Two of these lie back to back in one air cylinder, and each pushes a lever outward. Distances are from the cylinder's middle.

- Cylinder: 12 H7, hard anodised aluminium, greased, full size out to 12.8. Air at up to 8 bar enters at the middle through a 2.5 mm hole, which must stay open if the pistons touch.
- Seal: U-cup 12 x 8 x 2.5, lips toward the air. It must not pass 9.7 at full stroke.
- Lever: an aluminium nose of 3 mm radius, 8 mm wide, bears within 0.6 mm of the axis with up to 90 N.
- Travel: outer face at 8.0 at rest, then 5.1 outward.
- Surroundings: up to 60 °C; 1.5 million cycles.
- Quantity: 3,000 a year.

Acetal slides well on the hard coat and under the lever's nose, and the piston is fully round, so it is turned, grooved and parted from rod in one chucking.

The diameter is 11.9 mm, which leaves 0.1 mm of play. From 20 to 60 °C the acetal grows by 11.9 x 0.00011 x 40 = 0.05 mm, so it stays free.

The length is 7.8 mm, which leaves 0.2 mm to the middle at rest. A pip 3 mm across and 0.3 high keeps the faces apart if the pistons meet, so the air hole isn't covered.

The groove is 2.8 wide with an 8 mm floor, behind a 1.2 mm land on the air side. That puts the seal's back at 9.6 at full stroke, inside the 9.7 limit, and leaves 3.5 mm of solid land behind it to take the pressure. The outer face is plain and flat, so the nose can roll on it. Wear there needs a life test.

The part in build123d (millimetres):

```python
"""Piston; its origin is the tip of its pip, 0.2 mm from the cylinder's middle at rest, and z points outward."""

from build123d import *

BORE_D = 12
PISTON_D = BORE_D - 0.1
PISTON_L = 7.8
PISTON_CHAMFER = 0.3
PIP_D = 3  # keeps the air hole open should the pistons touch
PIP_L = 0.3
LAND_L = 1.2
GROOVE_D = 8  # for a pneumatic lip seal 12 x 8 x 2.5
GROOVE_W = 2.8


def corner(sketch, x, y):
    """The corner of a sketch that lies nearest to a point."""
    return sketch.vertices().sort_by_distance((x, y, 0))[0]


r, groove = PISTON_D / 2, PIP_L + LAND_L
with BuildPart() as piston:
    with BuildSketch(Plane.XZ) as section:
        Polygon((0, 0), (PIP_D / 2, 0), (PIP_D / 2, PIP_L), (r, PIP_L), (r, PISTON_L), (0, PISTON_L), align=None)
        chamfer([corner(section, r, z) for z in (PIP_L, PISTON_L)], PISTON_CHAMFER)
        with Locations((GROOVE_D / 2, groove)):
            Rectangle(r, GROOVE_W, align=Align.MIN, mode=Mode.SUBTRACT)
    revolve(axis=Axis.Z)

result = piston.part
```
